The three phases of a motor's winding meet at a common point, and this part makes that joint. It connects three bare 1.6 mm wires that stand parallel to the motor's axis at radius 74.1 mm, 30° apart. They rise 1.4 mm above the floor of an insulating trough whose inner wall is at radius 71.6 mm. Other conductors lie further out on the same floor. Each wire brings 14 A, or 43 A at peak, and is soldered before the trough is filled with resin. Only 1,500 are needed a year.

At 1,500 a year a press tool is hard to justify, so the link is cut by laser from 1 mm copper sheet and tumbled.

It is a strip 2.4 mm wide that follows the wires' own circle over 60°. That keeps it close to the inner wall and leaves the floor outside it to the other conductors. Its 2.4 mm² of section exceeds the wire's 2.0 mm².

Three 4 mm eyes carry 1.8 mm holes, with 0.1 mm round each wire for solder. The eyes reach in to radius 72.1 mm, 0.5 mm clear of the wall. Small radii blend strip and eyes. The copper leaves 0.4 mm of each wire standing above it for the joint.

The model, in CadQuery:

```python
"""Star link."""

import math
import cadquery as cq

TEETH = 12
LAMINATIONS = 52
LAMINATION_T = 0.5
STACK = LAMINATIONS * LAMINATION_T
WIRE_PITCH = 1.8  # with room for the crossings from layer to layer; varnish fills the rest
LAYER_CORNERS = (32, 32, 32, 32, 19)  # quarter turns that advance, layer by layer
COIL_START = 80.5
COIL_R = 3  # centre line of the first layer at a corner
COIL_CORNER = 7.55  # from the tooth's middle to the centre of that corner
POST_HOLE = 1.8  # in the links, for solder
LINK_T = 1
LINK_W = 2.4  # as much copper as the wire has
LINK_EYE = 4
LINK_SPAN = 3  # wires to join, one for each phase, on neighbouring teeth


def polar(radius, degrees):
    return radius * math.cos(math.radians(degrees)), radius * math.sin(math.radians(degrees))


def winding_corners():
    """Each quarter turn of a coil: its corner (x, y, z), its radius, and how far it advances along the tooth."""
    layers = []  # the layer of the side before and after each corner, and the advance
    for layer, count in enumerate(LAYER_CORNERS):
        layers += [(layer, layer, WIRE_PITCH / 4 * (1 if layer % 2 else -1))] * count
        if layer + 1 < len(LAYER_CORNERS):
            layers.append((layer, layer + 1, 0))
    corners, x = [], COIL_START
    for i, (before, after, advance) in enumerate(layers):
        way_y, way_z = ((-1, -1), (-1, 1), (1, 1), (1, -1))[i % 4]
        beside, over = (before, after) if i % 2 else (after, before)
        y = way_y * (COIL_CORNER + COIL_R + beside * WIRE_PITCH)
        z = way_z * (STACK / 2 + COIL_R + over * WIRE_PITCH)
        corners.append(((x + advance / 2, y, z), COIL_R + (3 * before + after) / 4 * WIRE_PITCH, advance))
        x += advance
    return corners


TOOTH_ANGLE = 360 / TEETH
LAST_CORNER = winding_corners()[-1]
FINISH_POST = (LAST_CORNER[0][0] + LAST_CORNER[2] / 2, LAST_CORNER[0][1])


def post(point, tooth):
    """The wire that stands up from that tooth's coil, as radius and angle about the motor's axis, seen from the wires' tips."""
    return math.hypot(*point), -math.degrees(math.atan2(point[1], point[0])) - tooth * TOOTH_ANGLE


STAR_LINK = [post(FINISH_POST, tooth) for tooth in range(LINK_SPAN)]


def link_blank(posts):
    """A curved strip from the first post to the last, with an eye on each post."""
    (radius, first_angle), (_, last_angle) = posts[0], posts[-1]
    middle_angle = (first_angle + last_angle) / 2
    inner, outer = radius - LINK_W / 2, radius + LINK_W / 2

    def is_corner(edge):
        """Where a side of the strip meets an eye."""
        center = edge.Center()
        return abs(abs(math.hypot(center.x, center.y) - radius) - LINK_W / 2) < 0.01

    strip = (
        cq.Workplane("XY")
        .moveTo(*polar(outer, first_angle))
        .threePointArc(polar(outer, middle_angle), polar(outer, last_angle))
        .lineTo(*polar(inner, last_angle))
        .threePointArc(polar(inner, middle_angle), polar(inner, first_angle))
        .close()
        .extrude(LINK_T)
    )
    eyes = cq.Workplane("XY").pushPoints([polar(*at) for at in posts]).circle(LINK_EYE / 2).extrude(LINK_T)
    return strip.union(eyes).edges("|Z").filter(is_corner).fillet(LINK_T)


posts = STAR_LINK

holes = cq.Workplane("XY").pushPoints([polar(*at) for at in posts]).circle(POST_HOLE / 2).extrude(LINK_T)
link = link_blank(posts).cut(holes)

result = link
```
